Subject: cover for the right rear corner of a cleaning robot's base, 1,000 a year.

It closes the body between 75 and 192 mm above the floor, from a removable hatch that ends 43 mm ahead of the drive axle, round the corner, to the centreline at the back. With x rearward from the axle and y to the right, the outline at z 75 is R138 about (−19, 115); at z 192 it is R127 about (−10, 115). The side continues as R2500 and the back as R900.

The chassis plate inside has its top at z 189 and its edge 21 mm within the upper outline. It can be tapped for M4. A post's foot on it reaches back to x 58. From z 192 up stands a steel band, with its inner face at x 77 and y 218 and a corner of R68; screw heads must lie inside it.

A squeegee works under this corner and is lifted for travel. Raised, its middle comes up to z 164 as far out as y 72, and its end fittings reach z 125 at (72, 238). It also swings 10° each way. Expect dirty water and bumps from trolleys.

The squeegee takes most of this corner, so the wall is cut away in one arch. It starts at the foot 17 mm ahead of the axle, passes over the end fittings at a height of about 160 mm and reaches about 167 mm at the back. Only a band some 25 mm high remains there. A curve has no sharp inner corner from which a bump could start a crack. As drawn, its two arcs still meet at an angle of 9°, 11 mm above the foot; a radius of 20 mm must smooth it before the mould is made.

So slim a band needs support. A flange at the top lies on the chassis and is held by three M4 screws, one at the side and two at the back. An 11 mm radius ties it to the wall.

ABS, 3 mm thick, is tough enough for trolleys and takes paint. The piece is injection moulded and drawn upward; the wall leans by 11 mm at the side and 2 mm at the back, which is draft enough. A gap of 0.6 mm is left to the neighbouring covers.

CAD program (build123d, mm):

```python
"""Rear skirt."""

import math
from functools import cache
from build123d import *

WALL = 3
SEAM = 0.6
DOOR_REAR = -43
SKIRT_LOW, SKIRT_TOP, SKIRT_EDGE = 75, 192, 11
SKIRT_LOW_PLAN = [(-19, 115, 138), (-340, 200, 65), (-300, -140, 105), (-19, -115, 138)]
SKIRT_TOP_PLAN = [(-10, 115, 127), (-337, 200, 54), (-297, -140, 94), (-10, -115, 127)]
SKIRT_BOWS = (2500, 1700, 800, 900)
ARCH = [(135, 166), (45, 146), (-3, 86), (-8, 78), (-17, SKIRT_LOW)]
HATCH_FRONT = -233
BUMPER_H = 25
BUMPER_LEFT = -334
BUMPER_RIGHT = -258
MID_X = -126
WAIST_X = 205
WAIST_Y = 220
WAIST_R = 70
SKIRT_SCREWS = {"left": [(-316, -130), (-200, -208), (-110, -208), (36, -194), (66, -45)], "front": [(-318, -70), (-318, 110), (-275, 203)],
                "hatch": [(-200, 208), (-70, 208)], "rear": [(22, 203), (66, 120), (66, 45)]}
SCANNER_X, SCANNER_D = -318, 44
Y = Vector(0, 1, 0)
Z = Vector(0, 0, 1)
CUT = Mode.SUBTRACT
FAR = 900


def tan(degrees):
    return math.tan(math.radians(degrees))


def span(x=(-FAR, FAR), y=(-FAR, FAR), z=(-FAR, FAR)):
    """The room between pairs of planes."""
    low = [min(pair) for pair in (x, y, z)]
    return Solid.make_box(*(abs(b - a) for a, b in (x, y, z)), Plane(low))


def side_view(y):
    """A sketch plane with x and z as its axes; it extrudes toward -y."""
    return Plane.XZ.offset(-y)


def plan(corners, bows, z=0, inset=0):
    """Corner arcs joined by tangent bows."""
    runs = []
    for (ax, ay, ar), (bx, by, br), bow in zip(corners, corners[1:] + corners[:1], bows):
        a, b = Vector(ax, ay, z), Vector(bx, by, z)
        d, way = (b - a).length, (b - a).normalized()
        along = ((bow - ar) ** 2 - (bow - br) ** 2 + d * d) / (2 * d)
        centre = a + way * along + Z.cross(way) * math.sqrt((bow - ar) ** 2 - along ** 2)
        start, end = (a - centre).normalized(), (b - centre).normalized()
        runs.append([centre + v * (bow - inset) for v in (start, (start + end).normalized(), end)])
    edges = []
    for before, run, (x, y, r) in zip(runs[-1:] + runs, runs, corners):
        centre = Vector(x, y, z)
        middle = centre + (before[2] + run[0] - centre * 2).normalized() * (r - inset)
        edges += [Edge.make_three_point_arc(before[2], middle, run[0]), Edge.make_three_point_arc(*run)]
    return Wire(edges)


def between(low, high, share):
    return [tuple(u + (v - u) * share for u, v in zip(a, b)) for a, b in zip(low, high)]


def skirt_plan(z):
    return between(SKIRT_LOW_PLAN, SKIRT_TOP_PLAN, (z - SKIRT_LOW) / (SKIRT_TOP - SKIRT_LOW))


@cache
def skirt_hull(inset=0):
    with BuildPart() as skirt:
        add(Solid.make_loft([plan(skirt_plan(z), SKIRT_BOWS, z, inset) for z in (SKIRT_LOW - 55, SKIRT_TOP - inset)], ruled=True))
        fillet(skirt.faces().sort_by(Axis.Z)[-1].edges(), SKIRT_EDGE - inset)
    return skirt.part


def skirt_opening(front, rear, top, side, grow):
    """Narrows upward, by the mould's draft."""
    lean = (top - SKIRT_LOW) * tan(0.6)
    with BuildPart() as opening:
        with BuildSketch(side_view(side * 150)):
            Polygon((front - lean / 2 - grow, SKIRT_LOW - 1), (rear + lean / 2 + grow, SKIRT_LOW - 1), (rear - lean / 2 + grow, top + grow), (front + lean / 2 - grow, top + grow), align=None)
        extrude(amount=150, dir=Y * side)
    return opening.part


def hatch_outline(grow):
    return skirt_opening(HATCH_FRONT, DOOR_REAR, SKIRT_TOP + 3, 1, grow)


@cache
def arch():
    """The opening over the squeegee."""
    with BuildPart() as opening:
        with BuildSketch(side_view(300)):
            with BuildLine():
                ThreePointArc(*ARCH[:3])
                ThreePointArc(*ARCH[2:])
                Polyline(ARCH[-1], (ARCH[-1][0], 0), (ARCH[0][0], 0), ARCH[0])
            make_face()
        extrude(amount=600, dir=-Y)
    return opening.part


def bumper_zone(grow):
    return span((-FAR, BUMPER_LEFT + grow), (-FAR, 0), (0, SKIRT_LOW + BUMPER_H + grow)) + span((-FAR, BUMPER_RIGHT + grow), (0, FAR), (0, SKIRT_LOW + BUMPER_H + grow))


zone = span((DOOR_REAR - 2, FAR), (SEAM / 2, FAR)) - hatch_outline(SEAM / 2)
screws = SKIRT_SCREWS["rear"]

with BuildPart() as piece:
    add(skirt_hull() & (zone & span(z=(SKIRT_LOW, FAR))))
    add(skirt_hull(WALL), mode=CUT)
    add([arch(), bumper_zone(SEAM)], mode=CUT)
    with BuildSketch(Plane.XY.offset(SKIRT_TOP + 1)):
        with Locations((MID_X, 0)):
            RectangleRounded(2 * WAIST_X - 40, 2 * WAIST_Y - 40, WAIST_R - 20)
        with Locations((SCANNER_X, 0), (MID_X + WAIST_X - 20, 0)):
            Circle(SCANNER_D / 2 + 3)
        with Locations(*screws):
            Circle(4.5 / 2)
    extrude(amount=-5, mode=CUT)

result = piece.part
```
